- The poles of this fused switch stand 76 mm apart, but the bus bars it plugs onto are at 44.5 mm. This part joins the right-hand pole's switch contact to the spring leaves on its bar.
- Current: 30 A all day at under 2 A/mm², 10 kA in a fault.
- All sizes are from the contact's M5 screw and the floor of the base's seat, which is 16.4 mm wide, 1 mm deep, and ends 37 mm behind the screw. An M4 screw passes through the seat at 25 mm.
- Leaves: centred 58 mm behind and 31.5 mm to the left, 16 mm wide, flat against a vertical plane running fore and aft, with 4.2 mm holes 23 and 35 mm below the seat's floor.
- The box's earthed steel back lies 25.5 mm below the seat's floor. The way down to the bars is a window in it, from 27 to 91 mm behind the screw and from 154 mm left to 2 mm right of it.
- The middle phase's copper comes within 58 mm to the left of the screw; 25 mm of air must remain.
- Live whenever the unit is on the duct, even with the cover open.
- Yearly need: 2,000.

This conductor has to move the current 31.5 mm sideways and then down to the bus bar. An L-shaped blank does the first, and a single fold at the L's end makes the leg for the leaves. The fold runs fore and aft, so the leg comes out in the plane the leaves need.

It is laser cut from 1.5 mm copper and tinned. The 16 mm strip gives 24 mm², or 1.25 A/mm². Beside the 5.5 mm screw holes 15.8 mm² remains, which is 1.9 A/mm² and still under the limit.

The sideways arm lies wholly behind the base, from 50 to 66 mm, so nothing stops the leg hanging down through the box's window. Its outer face is 32.25 mm from the screw, which leaves 25.7 mm of air to the middle phase. The leg ends 43.5 mm below the seat, 8.5 mm past its lower hole, and has an inside bend radius of 1.5 mm.

Epoxy covers the exposed length, since it is live with the switch off. The ends under the chute and the leaves stay bare for contact.

CAD program (FreeCAD, mm):

```python
"""Right conductor."""

from math import sqrt

import FreeCAD as App
import Part
from FreeCAD import Vector

SHEET = 1.5
M5_HOLE = 5.5
RIVET4_HOLE = 4.2
STAB_PITCH, STAB_Y, STAB_RIVET_ZS, STAB_ROOT = 44.5, 362, (4, -8), -16.5  # bus bars 6.35 thick at 1 3/4 in, 30 behind the duct's face
POLE = 76
LINER, BASE_H = (204, 287, 1.5), 25
SEAT = 1
BASE_TOP = SHEET + LINER[2] + BASE_H
COPPER = 1.5
STRAP = 16
JAW_Y = 304
CHUTE_Y = 283
CHUTE_SCREWS = (7, 46)


def bent(x, bottom, end, y, t, r, width):
    """A strip up the left of x from the bottom, then right along z = 0 to the end, with this inside radius."""
    y0 = y - width / 2
    cx, cz = x + r, -r

    def arc(radius):
        d = radius / sqrt(2)
        return Part.Arc(
            Vector(cx - radius, y0, cz),
            Vector(cx - d, y0, cz + d),
            Vector(cx, y0, cz + radius),
        ).toShape()

    inside = [Vector(x, y0, cz), Vector(x, y0, bottom), Vector(x - t, y0, bottom), Vector(x - t, y0, cz)]
    outside = [Vector(cx, y0, t), Vector(end, y0, t), Vector(end, y0, 0), Vector(cx, y0, 0)]
    profile = Part.Wire(Part.makePolygon(inside).Edges + [arc(r + t)] + Part.makePolygon(outside).Edges + [arc(r)])
    return Part.Face(profile).extrude(Vector(0, width, 0))


stab, y, z = STAB_PITCH - POLE, STAB_Y - JAW_Y, SEAT - BASE_TOP
edge = STRAP / 2

bar = Part.makeBox(STRAP, y + 6.5, COPPER, Vector(-STRAP / 2, -6.5, 0))
bar = bar.fuse(bent(stab + COPPER / 2, z + STAB_ROOT, edge, y, COPPER, COPPER, STRAP)).removeSplitter()

holes = [
    Part.makeCylinder(M5_HOLE / 2, COPPER + 2, Vector(0, hole_y, -1))
    for hole_y in (0, CHUTE_Y + CHUTE_SCREWS[1] - JAW_Y)
]
holes += [
    Part.makeCylinder(RIVET4_HOLE / 2, 2 * COPPER, Vector(stab - COPPER, y, z + h), Vector(1, 0, 0))
    for h in STAB_RIVET_ZS
]

result = bar.cut(holes)
Part.show(result)
```
